This is the steering arm of a servo for radio-controlled cars. It turns with the output but gives way by 20 degrees in a blow. Datum: the axis and the arm's underside. Link holes 1.2 to 1.6 mm across lie at 8, 11, 14, 17 and 20 mm on +X. The arm turns on a post that narrows from 4.4 mm at -2.8 mm to 4.32 mm at 1.0 mm, under a screw head 5.7 mm across that seats on the post. A stop, 3.6 mm in radius and 30 degrees each side of -X, rises to -0.6 mm. C-springs around a 7.3 mm barrel need that barrel continued above -2.8 mm, and a lug 5.2 mm wide on +X, down to -1.95 mm, between their ends at 30 degrees each side. A collar around them, 10.6 mm inside and 13.4 mm outside, reaches up to -0.15 mm and grips the same lug in a 5.2 mm gap. Within 25° of -X the springs rise to 1.25 mm between radii 4.2 and 5.25 mm, and from there they slope down to -0.15 mm at 100°; they turn up to 10 degrees against the arm. A blow brings 0.9 N m, 0.43 of it through the springs. Make 100,000 a year.

Arm, lug and bearing sleeve form one PA6-GF30 injection moulding, gated at the arm's tip so that it fills from the thick arm toward the thinner hub. Only the lug is thicker: with the arm it makes 4.15 mm, which the 2.2 mm arm may not pack, so first mouldings must be cut open there and checked for voids.

The arm is 2.2 mm thick and tapers from 8 mm wide at the root to a 2.4 mm tip radius. With the link at 20 mm, 0.9 N m is 45 N. At the root that gives 45 × 14.6 / (2.2 × 8² / 6) = 28 MPa, comfortable for this plastic even when damp. The link holes narrow by 0.05 mm toward the top, so a link's pin must be 0.1 mm thinner than its hole.

Under the hub a 7.3 mm sleeve continues the barrel and runs on the post with 0.12 mm of play. It is cut away for 50 degrees each side of the back, so the 30 degree stop allows 20 degrees each way. The cut's edge takes the other 0.47 N m: 160 N on about 2.7 mm², or 60 MPa, which must be tested.

A well 1.4 mm deep gives the springs room and leaves 0.8 mm of roof. Toward the arm it runs out on a slope, which leaves a step of only 0.2 to 0.4 mm at each end.

CAD program (FreeCAD, mm):

```python
"""Horn."""

import math
import FreeCAD as App
import Part
from FreeCAD import Vector

DRAFT = 0.6
PLAY = 0.05  # at the lug's end and rim, at the sleeve's foot and under the screw's head
LEAD_IN = 0.3
EDGE_R = 0.2
MARK_DEPTH = 0.1
PIN_LEAD_IN = 0.2
SAVER_D = 13.4
COLLAR_TOP_Z = 37.3
HORN_T = 2.2
LUG_W, LUG_SPLIT_Z = 5.2, 35.3
LUG_ANGLE, BARREL_D, BARREL_Z, POST_D, POST_Z, POST_PLAY = 30, 7.3, 34.5, 4.4, 38.3, 0.12
DOG_ANGLE, DOG_H, SAVER_TRAVEL, END_PLAY = 30, 2.2, 20, 0.1
BELLY_H, BELLY_ANGLES = 1.4, (25, 100)  # each C-spring, or leaf, has a belly at its back, where it bends most: in full and in part, degrees to each side
WELL_R, WELL_ANGLE = 5.9, BELLY_ANGLES[1] + SAVER_TRAVEL / 2  # the bellies' room in the horn, in which they turn half as far as it gives way
HORN_WELL_R, WELL_RUN_OUT = 4.15, 3.0  # the well begins at the middle leaf: the screw's recess leaves room over the two outer leaves only
RECESS_Z = POST_Z - END_PLAY + PLAY
ARM_L, ARM_TIP_R, ARM_ROOT_W, RECESS_D = 20.4, 2.4, 8.0, 6.8
ROOT_R = 0.001  # the corners at the arm's root are all but sharp at the bottom and widen with the draft
LINK_HOLES = [(8, 1.5), (11, 1.6), (14, 1.5), (17, 1.5), (20, 1.2)]  # (from the axis, across)
LINK_RIM_D, LINK_RIM_H = 2.9, 0.15
ARM_MARK_X, ARM_MARK_Y, ARM_MARK_D = 15.8, 1.7, 1.4  # ejector marks under the arm
O, Z = Vector(0, 0, 0), Vector(0, 0, 1)


def peg(d, z0, z1, x=0, y=0, draft=DRAFT):
    """A round boss or hole, d across at z0, that narrows toward z1 by its draft."""
    high = abs(z1 - z0)
    base, way = Vector(x, y, z0), Vector(0, 0, -1 if z1 < z0 else 1)
    if draft:
        return Part.makeCone(d / 2, d / 2 - high * math.tan(math.radians(draft)), high, base, way)
    return Part.makeCylinder(d / 2, high, base, way)


def mouth(d, z, down=False, x=0, y=0, size=LEAD_IN):
    """The lead-in of a hole of d that starts at z and goes up or down."""
    return peg(d + 2 * size, z, z + (-1.5 if down else 1.5) * size, x, y, 45)


def polar(r, angle):
    return r * math.cos(math.radians(angle)), r * math.sin(math.radians(angle))


def polygon(points):
    return Part.Face(Part.makePolygon(points + points[:1]))


def sector(r, half, z, high):
    """A sector about -X, half degrees to each side."""
    return Part.makeCylinder(r, high, Vector(0, 0, z), Z, 2 * half).rotated(O, Z, 180 - half)


def lug(z0, z1, lead_in):
    """A lug of the saver, under the arm: a wedge for the leaves' ends, then parallel for the collar's. It ends at z1 in a lead-in."""
    x = LUG_W / 2 / math.tan(math.radians(LUG_ANGLE))
    points = [(0, 0), (x, -LUG_W / 2), (SAVER_D, -LUG_W / 2), (SAVER_D, LUG_W / 2), (x, LUG_W / 2)]
    block = polygon([Vector(px, py, z0) for px, py in points]).extrude(Vector(0, 0, z1 - z0))
    block = block.makeChamfer(lead_in, [e for e in block.Edges if abs(e.CenterOfMass.z - z1) < 1e-6])
    return block.common(peg(SAVER_D - 2 * PLAY, z0, z1, draft=0))


def horn_well():
    """The room in the horn for the upper bellies of the two outer leaves; it slopes out toward the arm, which leaves only a low step at each end."""
    slope = BELLY_H * math.tan(math.radians(DRAFT))
    profile = polygon([
        Vector(HORN_WELL_R, 0, 0),
        Vector(WELL_R, 0, 0),
        Vector(WELL_R - slope, 0, BELLY_H),
        Vector(HORN_WELL_R + slope, 0, BELLY_H),
    ])
    well = profile.revolve(O, Z, 2 * WELL_ANGLE).rotated(O, Z, 180 - WELL_ANGLE)
    run_out = polygon([
        Vector(-WELL_RUN_OUT, -SAVER_D, BELLY_H),
        Vector(WELL_RUN_OUT, -SAVER_D, 0),
        Vector(WELL_RUN_OUT, -SAVER_D, BELLY_H),
    ]).extrude(Vector(0, 2 * SAVER_D, 0))
    return well.cut(run_out)


root = (SAVER_D**2 - ARM_ROOT_W**2) ** 0.5 / 2
foot = BARREL_Z + PLAY - COLLAR_TOP_Z
root_angle = math.degrees(math.atan2(ARM_ROOT_W / 2, root))
tip_angle = math.degrees(
    math.atan2(ARM_ROOT_W / 2, root - ARM_L)
    - math.acos(ARM_TIP_R / math.hypot(ARM_L - root, ARM_ROOT_W / 2))
)


def arm_outline(inset, z):
    """The arm from the axis to its tip, drawn in by inset, with round corners at its root."""
    upper = []
    for angle in (tip_angle, (tip_angle + root_angle) / 2, root_angle):
        x, y = polar(inset, angle)
        upper.append(Vector(root - x, ARM_ROOT_W / 2 - y, z))
    lower = [Vector(p.x, -p.y, z) for p in upper]
    x, y = polar(ARM_TIP_R - inset, tip_angle)
    tip = [Vector(ARM_L + x, -y, z), Vector(ARM_L + ARM_TIP_R - inset, 0, z), Vector(ARM_L + x, y, z)]
    axis = Vector(0, 0, z)
    curves = [
        Part.LineSegment(axis, lower[2]),
        Part.Arc(lower[2], lower[1], lower[0]),
        Part.LineSegment(lower[0], tip[0]),
        Part.Arc(*tip),
        Part.LineSegment(tip[2], upper[0]),
        Part.Arc(*upper),
        Part.LineSegment(upper[2], axis),
    ]
    return Part.Wire([c.toShape() for c in curves])


inset = HORN_T * math.tan(math.radians(DRAFT))
arm = Part.makeLoft([arm_outline(ROOT_R, 0), arm_outline(inset, HORN_T)], True, True)
disc = Part.makeCone(SAVER_D / 2 - ROOT_R, SAVER_D / 2 - inset, HORN_T, O, Z, 360 - 2 * root_angle)
horn = disc.rotated(O, Z, root_angle).fuse(arm).removeSplitter()
horn = horn.makeFillet(EDGE_R, [e for e in horn.Edges if abs(e.CenterOfMass.z - HORN_T) < 1e-6])
for z0, z1 in ((HORN_T, HORN_T + LINK_RIM_H), (0, -LINK_RIM_H)):
    horn = horn.fuse(peg(LINK_RIM_D, z0, z1, x=LINK_HOLES[1][0], draft=45))
for x, d in LINK_HOLES:
    horn = horn.cut(peg(d, -LINK_RIM_H, HORN_T + LINK_RIM_H, x))
for side in (-1, 1):
    horn = horn.cut(peg(ARM_MARK_D, 0, MARK_DEPTH, ARM_MARK_X, side * ARM_MARK_Y, 10))
horn = horn.fuse(lug(0, LUG_SPLIT_Z + PLAY - COLLAR_TOP_Z, LEAD_IN))

# Sleeve on the post, with lead-ins and a gap for the stop (DOG)
sleeve = peg(BARREL_D, 0, foot, draft=0)
sleeve = sleeve.makeChamfer(LEAD_IN, [e for e in sleeve.Edges if abs(e.CenterOfMass.z - foot) < 1e-6])
horn = horn.fuse(sleeve).removeSplitter()
horn = horn.cut(peg(POST_D + POST_PLAY, foot, HORN_T))
horn = horn.cut(mouth(POST_D + POST_PLAY, foot, size=PIN_LEAD_IN))
horn = horn.cut(sector(SAVER_D / 2, DOG_ANGLE + SAVER_TRAVEL, foot, DOG_H + END_PLAY))
horn = horn.cut(peg(RECESS_D, HORN_T, RECESS_Z - COLLAR_TOP_Z, draft=2))
horn = horn.cut(horn_well())

result = horn.removeSplitter()
Part.show(result)
```
